Across the top of a 2U fibre panel, one part must hold two side walls parallel and give twelve upright cassettes their upper stop. With x from the panel's middle (positive to the right seen from behind), y from the rack-post face (rearward negative) and depths measured down from the panel's top, the walls' inner faces are 436 mm apart and end at y = -105, with countersunk M3 clearance holes at y = -32 and -82, 10 mm down. The cassettes stop at y = -20 at 35 mm pitch; their upper pins are 11.6 mm down and 9.5 mm toward -x from each bay's middle, with grommets for 6.5 mm openings, their bodies begin 17.35 mm down, each presses back with about 2 N, and the shop builds 2,000 panels a year for dry rooms.

A shallow pan, open side down in use, joins the walls and stays stiff with little depth. It is 2 mm DC01 steel, punched, tapped, bent on four sides and powder-coated.

The front flange is the stop. At 16.85 mm deep it leaves one thickness, 2 mm, past the 6.5 mm openings and clears the cassette bodies by 0.5 mm. The openings lie at the pins' positions, mirrored because the pan is drawn upside down.

The side flanges lie flat on the walls and hold two M3 screws each, 50 mm apart, in four turns of thread, so the walls cannot pivot. Behind the rear screw they taper to the 9 mm rear lip. Corner reliefs keep the bends apart, and 0.5 mm gaps let the long flanges close between the side ones.

CAD program (FreeCAD, mm):

```python
"""Bridge. A pan with four flanges, drawn open side up. Its front flange is the upper cassette rail."""

import FreeCAD as App
import Part
from FreeCAD import Vector

PANEL_H = 88.1
BODY_W, WALL_DEPTH = 440, 105
SHEET_T = 2
BEND_R = 1.5
LIP_H = 9  # rear lip
SCREW_Y, SCREW_PITCH, SCREW_Z = -57, 50, 10  # middle of the pair; height above the pan's outer face
THREAD_D = 3
RAIL_Y = -20  # the face that the cassettes stop against
BAYS, BAY_PITCH, PIN_OFFSET = 12, 35, 9.5  # the openings stand off the middle of their bays
PIN_D = 6.5
FACE_H, PIN_PITCH_Z = 78, 69  # a cassette's face, and its pins about the face's middle
FACE_Z = SHEET_T + 1  # the face's lower edge, above the panel's underside
LOWER_PIN_Z = FACE_Z + (FACE_H - PIN_PITCH_Z) / 2
UPPER_PIN_Z = PANEL_H - LOWER_PIN_Z - PIN_PITCH_Z  # below the bridge's top
RAIL_PAST_PIN = PIN_D / 2 + SHEET_T  # one thickness stands over each opening
BRIDGE_H = UPPER_PIN_Z + RAIL_PAST_PIN  # its side flanges and its rail
SEAM = 0.5  # between the bridge's flanges
PAN_W = BODY_W - 2 * SHEET_T
OUTER_R = BEND_R + SHEET_T
SCREW_YS = (SCREW_Y - SCREW_PITCH / 2, SCREW_Y + SCREW_PITCH / 2)
PIN_XS = [PIN_OFFSET + (i - (BAYS - 1) / 2) * BAY_PITCH for i in range(BAYS)]


def round_bottom(box, radius):
    bottom = box.BoundBox.ZMin
    edges = [e for e in box.Edges if abs(e.CenterOfMass.z - bottom) < 0.01]
    return box.makeFillet(radius, edges)


depth = WALL_DEPTH + RAIL_Y
bridge = round_bottom(
    Part.makeBox(PAN_W, depth, BRIDGE_H, Vector(-PAN_W / 2, -WALL_DEPTH, 0)),
    OUTER_R,
)
hollow = round_bottom(
    Part.makeBox(
        PAN_W - 2 * SHEET_T,
        depth - 2 * SHEET_T,
        BRIDGE_H,
        Vector(-PAN_W / 2 + SHEET_T, -WALL_DEPTH + SHEET_T, SHEET_T),
    ),
    BEND_R,
)
bridge = bridge.cut(hollow)

# Corner reliefs, and the seams beside the side flanges
reliefs = [
    Part.makeBox(
        2 * OUTER_R, 2 * OUTER_R, 2 * OUTER_R, Vector(x - OUTER_R, y - OUTER_R, -OUTER_R)
    )
    for x in (-PAN_W / 2, PAN_W / 2)
    for y in (-WALL_DEPTH, RAIL_Y)
]
seams = [
    Part.makeBox(SEAM, SHEET_T, BRIDGE_H, Vector(x, y, 0))
    for x in (-PAN_W / 2 + SHEET_T, PAN_W / 2 - SHEET_T - SEAM)
    for y in (-WALL_DEPTH, RAIL_Y - SHEET_T)
]
for tool in reliefs + seams:
    bridge = bridge.cut(tool)

# The rear lip is lower than the rail, and the side flanges fall to it
above_lip = Part.makeBox(
    PAN_W - 2 * SHEET_T,
    2 * SHEET_T,
    BRIDGE_H,
    Vector(-PAN_W / 2 + SHEET_T, -WALL_DEPTH - SHEET_T, LIP_H),
)
slope_points = [
    Vector(-PAN_W / 2, y, z)
    for y, z in [(-WALL_DEPTH, LIP_H), (SCREW_YS[0], BRIDGE_H), (-WALL_DEPTH, BRIDGE_H)]
]
slope = Part.Face(Part.makePolygon(slope_points + slope_points[:1])).extrude(Vector(PAN_W, 0, 0))
bridge = bridge.cut(above_lip).cut(slope)

# Push-pin holes; once the pan is turned over, each lies 9.5 mm toward -x from its bay's middle
pin_holes = [
    Part.makeCylinder(PIN_D / 2, SHEET_T, Vector(x, RAIL_Y, UPPER_PIN_Z), Vector(0, -1, 0))
    for x in PIN_XS
]
# Tapped holes in the side flanges
tapped_holes = [
    Part.makeCylinder(THREAD_D / 2, PAN_W, Vector(-PAN_W / 2, y, SCREW_Z), Vector(1, 0, 0))
    for y in SCREW_YS
]
for hole in pin_holes + tapped_holes:
    bridge = bridge.cut(hole)

result = bridge.removeSplitter()
Part.show(result)
```
